Long edges of a sheet-metal equipment housing gape between their corner posts. This part ties a top plate to a side plate midway along such an edge, from inside.

Take the origin where the side plate's screw axis passes under the top plate, x along the edge.

- Top plate: its underside is at z = 0. One M3 screw comes down at x = 5, 5 mm from the side plate's inner face, and reaches 5 mm deep.
- Side plate: vertical, square to the top. One M3 screw at x = 0, z = -8 reaches up to 7 mm deep.
- The two screws must not meet.
- It is used on left and right edges, and must not turn while a screw is driven.
- Loads are those of handling only.
- 450 a year.

A small block with two M3 threads at right angles is enough; a bent bracket would need nuts or inserts.

I make it 20 mm long, 10 mm deep and 15 mm high, from flat bar. The 10 mm depth puts the top screw, 5 mm from the side plate, on the block's middle. Both threads go right through, so either long face can lie against a side plate and the block has no hand.

The screws cross at right angles with their axes 5 mm apart along the edge, which leaves 2 mm of metal between two M3 threads. The block reaches 7.5 mm beyond each thread, so the two are evenly placed. Its flat faces lie on both plates. The first screw is driven with only its own plate there, which can't stop the block from turning, so a spanner holds it square to the edge; under the second screw, its face on the first plate keeps it from turning.

6061-T6 holds M3 threads well at these loads. Sawing and one tapping jig make the part.

CAD program (build123d, mm):

```python
"""Corner block."""

from build123d import *

CORNER = (20, 10, 15)
CORNER_DROP = 8
CORNER_SHIFT = 5
DOWN = (Align.CENTER, Align.CENTER, Align.MAX)
CUT = Mode.SUBTRACT


def spots(side, at, points=((0, 0),)):
    """Places on the face that looks toward side ("+X", "-Z" ...), with z out of the face. points: the other two coordinates, in order."""
    axis = "XYZ".index(side[1])
    out = [int(side[0] + "1") * (k == axis) for k in range(3)]
    return [Plane((*p[:axis], at, *p[axis:]), x_dir=(0, 1, 0) if axis == 0 else (1, 0, 0), z_dir=out).location for p in points]


def both(size):
    return (-size / 2, size / 2)


def block(x, y, z, mode=Mode.ADD):
    with Locations((sum(x) / 2, sum(y) / 2, sum(z) / 2)):
        Box(abs(x[1] - x[0]), abs(y[1] - y[0]), abs(z[1] - z[0]), mode=mode)


def drill(places, d, depth):
    with Locations(*places):
        Cylinder(d / 2, depth, align=DOWN, mode=CUT)


def tap_through(places, size, depth):
    drill(places, size, depth)


with BuildPart() as p:
    block((-CORNER[0] / 2 + CORNER_SHIFT / 2, CORNER[0] / 2 + CORNER_SHIFT / 2), both(CORNER[1]), (-CORNER[2], 0))
    tap_through(spots("+Y", CORNER[1] / 2, [(0, -CORNER_DROP)]), 3, CORNER[1])
    tap_through(spots("+Z", 0, [(CORNER_SHIFT, 0)]), 3, CORNER[2])

result = p.part
```
